- 600 a year, for the output end of a robot joint motor. The cover holds the bearing that locates the shaft, and may itself be bolted to the frame.
- Datum: mounting face, z inward, angles seen from inside.
- Frame: 8 × M5 on 70 from −15°, 7.5 of thread.
- Housing tube: end at z 4.5, bore 107 to z 10.3, then 103.6, outside 117; 12 × M2.5 cap screws on 112.5 from 0°; 2 mm dowel at radius 56, −75°, standing out 2; O-ring 104 × 1.5.
- Bearing 45 × 58 × 7: z 4.5 to 11.5, held by an M60 × 1 ring threaded from z 13.5 to 17.5.
- Shaft: 45 diameter, collar 48.5 at z 2.5 to 4.5. Seal 45 × 52 × 4: z −2 to 2.
- Coil ends: radius 41 to 50.3, from z 7.4. Rotor: from z 12.5, hollow inside 66.5 diameter.
- 20 N·m; 276 N radial, 260 N axial; IP54; 95 °C.

Deep threads, a bearing and coil ends all compete for the same few millimetres, so the section is thick only where it must be. It is 6061-T6, turned on both sides, then drilled and tapped.

- A pad 78 mm across and 11.5 thick takes the M5 holes. Drilled 10.3 deep, they stay closed, which IP54 needs, and the rotor clears the pad by 1 mm.
- Around the pad the floor thins to 5 mm, leaving 2.4 mm to the coil ends.
- A boss 61 mm across stands out 3 mm to house the seal.
- The bearing sits against a shoulder with a 55 mm opening, which touches only the outer ring and lets the collar through. The seat ends 0.3 mm short, so the threaded ring presses on the bearing.
- The threaded hub is 64.5 mm outside and runs 1 mm clear inside the rotor.
- The spigot's O-ring groove is 104.7 mm in diameter, for 23% squeeze.

CAD program (CadQuery, mm):

```python
"""Front cover."""

import math
import cadquery as cq

OUTER_D = 117
BOSS_D, BOSS_H, BOSS_CHAMFER = 61, 3, 0.7
FRONT_RIM = 4.5
BEVEL_D, BEVEL_DROP = 105, 1.2  # each cover's face falls away outside this circle
EDGE = 0.4  # broken edges
LEAD_IN = 0.5
RAMP_L, RAMP_ANGLE = 1.2, 20  # the lead-in of the seal's seat has this angle and half this length
RAMP_D = 2 * RAMP_L * math.tan(math.radians(RAMP_ANGLE))
MOUNT_PCD, MOUNT_COUNT, MOUNT_ANGLE = 70, 8, 15
RIM_PCD, RIM_COUNT = 112.5, 12
RIM_CLEAR_D, RIM_CBORE_D, RIM_CBORE_DEPTH = 2.9, 5.5, 3
MOUNT_HOLE = (5, 9.1, 4.2, 10.3, 180)  # M5 with 7.5 of full thread, flat-bottomed so that the cover stays shut
DOWEL_SOCKET = (2.2, 2.3, 2.2, 2.3, 140)  # for the housing tube's dowel
SPIGOT_D, SPIGOT_PLAY, SPIGOT_L, SPIGOT_BORE = 107, 0.04, 5.5, 101.6  # centres each cover in the drum
ORING_CORD = 1.5  # O-ring 104 x 1.5
ORING_GROOVE_D, ORING_GROOVE_W, ORING_AT = 104.7, 2, 2.2  # its middle above the joint face
FRONT_FLOOR = 5
PAD_D, PAD_H = 78, 11.5  # the thick middle of each cover, which takes the mounting holes
SHAFT_GAP, LIP_T = 0.25, 1  # the running gap round the shaft, through a lip that shields each seal
DOWEL_R = 56
DOWEL_ANGLE = 75
FRONT_BEARING = (45, 58, 3.5, 22)  # 6809-2Z, clamped on both rings
BEARING_W = 7
OUTPUT_D, FRONT_SEAT_D = FRONT_BEARING[:2]
ABUTMENT_D = 55  # shoulder and retainer touch the outer ring only
FRONT_SEAL_D = 52
SEAL_W = 4
SEAL_SEAT_L = SEAL_W + 0.2
RELIEF_W = 2
RETAINER_D = 60
RETAINER_L = 6
FRONT_HUB_D, FRONT_HUB_H = 64.5, PAD_H + RETAINER_L


def chamfered(corners):
    """Points (diameter, z) of an outline whose corners are (diameter, z) or (diameter, z, chamfer)."""
    points = []
    for k, (d, z, *size) in enumerate(corners):
        for other in (corners[k - 1], corners[(k + 1) % len(corners)]) if size else ():
            share = size[0] / math.hypot((other[0] - d) / 2, other[1] - z)
            points.append((d + share * (other[0] - d), z + share * (other[1] - z)))
        if not size:
            points.append((d, z))
    return points


def turned(corners):
    """A turned piece, from the corners of its half section."""
    points = [(d / 2, z) for d, z in chamfered(corners)]
    return cq.Workplane("XZ").polyline(points).close().revolve(360, (0, 0), (0, 1))


def blind_hole(size, depth, drill, drilled, point):
    """What a tapped, reamed or drilled blind hole takes away, from z = 0 downward."""
    tip = drill / 2 / math.tan(math.radians(point / 2))
    step = [(drill, -depth), (drill, -drilled)] if drill < size else []
    return turned([(0, 0), (size, 0), (size, -depth), *step, (0, -drilled - tip)])


def polar(radius, angle, z=0):
    return (radius * math.cos(math.radians(angle)), radius * math.sin(math.radians(angle)), z)


def cover_rim(rim):
    """The outer part of a cover's section: bevel, rim, joint face and spigot. The outer face is at z = 0."""
    spigot = SPIGOT_D - SPIGOT_PLAY
    return [(BEVEL_D, 0), (OUTER_D, BEVEL_DROP, EDGE), (OUTER_D, rim, EDGE / 2), (spigot, rim), (spigot, rim + SPIGOT_L, LEAD_IN)]


def cover_pad(rim):
    """A cover's section from the spigot's end up to the pad's face."""
    return [(PAD_D, rim + SPIGOT_L), (PAD_D, PAD_H, EDGE)]


FRONT_OPENING = OUTPUT_D + 2 * SHAFT_GAP
FRONT_SEAL_FLOOR = LIP_T - BOSS_H
FRONT_SEAL_MOUTH = FRONT_SEAL_FLOOR + SEAL_SEAT_L
FRONT_SEAT_FLOOR = PAD_H - BEARING_W
FRONT_SEAT_MOUTH = PAD_H - 0.3  # the outer ring stands proud of its seat
HUB_RELIEF_D = RETAINER_D + 0.4
FRONT_HUB = [*cover_pad(FRONT_RIM), (FRONT_HUB_D, PAD_H), (FRONT_HUB_D, FRONT_HUB_H, EDGE)]
FRONT_BORE = [
    (FRONT_SEAT_D, FRONT_SEAT_MOUTH, EDGE), (FRONT_SEAT_D, FRONT_SEAT_FLOOR), (ABUTMENT_D, FRONT_SEAT_FLOOR), (ABUTMENT_D, FRONT_SEAL_MOUTH),
    (FRONT_SEAL_D + RAMP_D / 2, FRONT_SEAL_MOUTH), (FRONT_SEAL_D, FRONT_SEAL_MOUTH - RAMP_L / 2), (FRONT_SEAL_D, FRONT_SEAL_FLOOR), (FRONT_OPENING, FRONT_SEAL_FLOOR)]
FRONT_COVER_SECTION = [
    (FRONT_OPENING, -BOSS_H, EDGE / 2), (BOSS_D, -BOSS_H, BOSS_CHAMFER), (BOSS_D, 0), *cover_rim(FRONT_RIM), *FRONT_HUB,
    (RETAINER_D, FRONT_HUB_H), (RETAINER_D, FRONT_SEAT_MOUTH + RELIEF_W), (HUB_RELIEF_D, FRONT_SEAT_MOUTH + RELIEF_W), (HUB_RELIEF_D, FRONT_SEAT_MOUTH), *FRONT_BORE]

plate = turned(FRONT_COVER_SECTION)

# the O-ring's groove, and the room for the coil ends
groove = (
    cq.Workplane("XY", origin=(0, 0, FRONT_RIM + ORING_AT - ORING_GROOVE_W / 2))
    .circle(ORING_GROOVE_D / 2 + ORING_CORD)
    .circle(ORING_GROOVE_D / 2)
    .extrude(ORING_GROOVE_W)
)
coil_room = (
    cq.Workplane("XY", origin=(0, 0, FRONT_FLOOR))
    .circle(SPIGOT_BORE / 2)
    .circle(PAD_D / 2)
    .extrude(PAD_H)
)
plate = plate.cut(groove).cut(coil_room)

# the outer face looks down, and so does the normal of YX
outer_face = cq.Workplane("YX")
mount_hole = blind_hole(*MOUNT_HOLE).val()
plate = (
    plate.copyWorkplane(outer_face)
    .polarArray(MOUNT_PCD / 2, MOUNT_ANGLE, 360, MOUNT_COUNT)
    .eachpoint(lambda loc: mount_hole.moved(loc), useLocalCoordinates=True, combine="cut")
)
plate = (
    plate.copyWorkplane(outer_face)
    .polarArray(RIM_PCD / 2, 0, 360, RIM_COUNT)
    .cboreHole(RIM_CLEAR_D, RIM_CBORE_D, RIM_CBORE_DEPTH)
)
plate = plate.cut(blind_hole(*DOWEL_SOCKET).translate(polar(DOWEL_R, -DOWEL_ANGLE, FRONT_RIM)))

result = plate
```
